Under the console of a toy rover, the 3.5 mm wire handle lies in open slots, and this part shuts each of its two ends in from below. Take the front screw as datum: two boss ends, 5.5 mm across and piloted for 2.6 mm tapping screws, stand at 0 and 8.5 mm behind it. The wire's end runs crosswise 8 mm ahead of the datum, then turns back into a leg parallel to the screw line and 6.5 mm beside it, on the left at one end of the handle and on the right at the other; the wire's underside is level with the boss ends. When the rover hangs freely from its handle and pulls with 40 N, the crosswise run presses down with 18 N at each end. We need 100,000 a year, for indoor use.

The wire and the boss ends share one level, so a flat plate does the job, moulded in ABS with a straight pull. It is 17.6 × 22.6 mm. That covers the leg, whose far edge is 8.25 mm from the screw line, and just reaches the front edge of the crosswise run, 9.75 mm ahead of the datum.

The plate is symmetrical about the screw line. The leg may lie on either side, so one tool serves both ends of the handle.

The 18 N acts 8 mm ahead of the front screw. Through that screw's 3 mm hole, 14.6 mm of width is left, and at 1.8 mm thickness the stress is 18 × 8 / 7.9 = 18 MPa, under half of what ABS bears. The two 3.0 mm holes clear the screws, and the corners are rounded to 2 mm.

CAD program (CadQuery, mm):

```python
"""Handle retainer. The front screw, the brief's datum, is at y = 6, and +y runs to the rear; the face on z = 0 lies up against the boss ends and the wire."""

import math
import cadquery as cq

WALL = 1.8
DRAFT = 0.6
BIG_CLEAR = 3.0
RETAINER_SCREWS = (6, 14.5)


def outline(size, radius, off=0):
    """A rounded rectangle of that size, less off across each way."""
    return cq.Sketch().rect(size[0] - off, size[1] - off).vertices().fillet(radius - off / 2).reset()


def block(at, size, start, end, radius, draft=DRAFT):
    """A rounded plate of that size at start, narrowing by its draft toward end."""
    less = 2 * abs(end - start) * math.tan(math.radians(draft))
    return (
        cq.Workplane("XY", origin=(*at, start))
        .placeSketch(
            outline(size, radius),
            outline(size, radius, less).moved(cq.Location(cq.Vector(0, 0, end - start))),
        )
        .loft(ruled=True)
    )


plate = block((0, 7.5), (17.6, 22.6), 0, -WALL, radius=2)

result = (
    plate.faces(">Z")
    .workplane(origin=(0, 0, 0))
    .pushPoints([(0, y) for y in RETAINER_SCREWS])
    .hole(BIG_CLEAR)
)
```
